In an oil-immersed 120 V breaker, the copper straps of three poles are fixed to an insulating support at their terminal end. Design that support. Its top is z = 0; x and y are in the breaker's frame.

- Six straps are held at x = 100, y = 66, 86, 120, 140, 174 and 194, three more at x = 144, y = 100, 154 and 208. Each has an M4 × 12 screw through 3 mm of strap and a 1 mm washer.
- Lamp contacts: M3 screws at x = 117, 126, 141 and 150, y = 46.
- Insulating ribs, 3 mm thick, stand along x at y = 76, 130 and 184 and need a firm root.
- Two M5 screws from above, at x = 93, y = 46 and 218, hold it to a steel base. A 3 mm liner lies between.
- Line cables are bolted on at x = 174, with 14 mm washers and nuts underneath.
- A 6 kA fault peak drives straps 20 mm apart from each other with 360 N/m, over 177 mm.
- Hot oil, with arcs nearby. Yearly need: 1,000.

Live straps are screwed down here 15 mm above earthed steel, so the support must insulate, hold threads and resist tracking near arcs. GPO-3, a glass-polyester laminate, does all three. It is sawn from 12 mm strip to 69 × 191 mm, then drilled, tapped and slotted, which needs no mould for 1,000 a year.

Thickness follows from the screws. An M4 × 12 screw less 3 mm of strap and 1 mm of washer reaches 8 mm into the slab, twice its diameter. That leaves 4 mm below its tip, and the 3 mm liner shuts the tapped holes off from the base. The fault's push is small: 360 N/m over 177 mm is 64 N on a strap, even if one screw here took it all.

Three slots, 3.1 mm wide and 5 mm deep, run right across for the ribs. They give glue a root on both sides and still leave 7 mm of laminate beneath.

At x = 155 the slab stops 12 mm short of the washers under the line cables' joints, so a spanner can reach the nuts.

The model, in OpenSCAD:

```openscad
// Terminal slab.

$fn = 96;

CLEARANCE = 5.5;  // M5, ISO 273 medium
SLAB_T = 12;
SLAB_Y = [35, 226];
TERMINAL_SLAB_X = [86, 155];
SLAB_SCREWS = [for (y = [46, 218]) [93, y]];
POLE_YS = [86, 140, 194];
TIP_PITCH = 20;
LANE = 14;
STRAP_SCREW_X = 100;
LOAD_SCREW_X = 144;
PLAY = 0.1;
SIGNAL_Y = 46;
LEAF_SCREW_XS = [117, 126, 141, 150];
POLE_BARRIER_T = 3;
POLE_BARRIER_IN = 5;
ARM_YS = [for (y = POLE_YS) y - TIP_PITCH / 2];
TIP_YS = [for (y = POLE_YS, lane = [-TIP_PITCH, 0]) y + lane];
STRAP_SCREWS = concat(
    [for (y = TIP_YS) [STRAP_SCREW_X, y]],
    [for (y = POLE_YS) [LOAD_SCREW_X, y + LANE]]
);
LEAF_SCREWS = [for (x = LEAF_SCREW_XS) [x, SIGNAL_Y]];

eps = 0.01;

module holes(places, r) {
    for (p = places)
        translate([p[0], p[1], -SLAB_T - eps])
            cylinder(r = r, h = SLAB_T + 2 * eps);
}

module slab(xs, slot_ys) {
    difference() {
        translate([xs[0], SLAB_Y[0], -SLAB_T])
            cube([xs[1] - xs[0], SLAB_Y[1] - SLAB_Y[0], SLAB_T]);
        holes(SLAB_SCREWS, CLEARANCE / 2);
        holes(STRAP_SCREWS, 2);
        for (y = slot_ys)
            translate([(xs[0] + xs[1]) / 2, y, 0])
                cube([xs[1] - xs[0] + 2 * eps, POLE_BARRIER_T + PLAY, 2 * POLE_BARRIER_IN], center = true);
    }
}

difference() {
    slab(TERMINAL_SLAB_X, ARM_YS);
    holes(LEAF_SCREWS, 1.5);
}
```
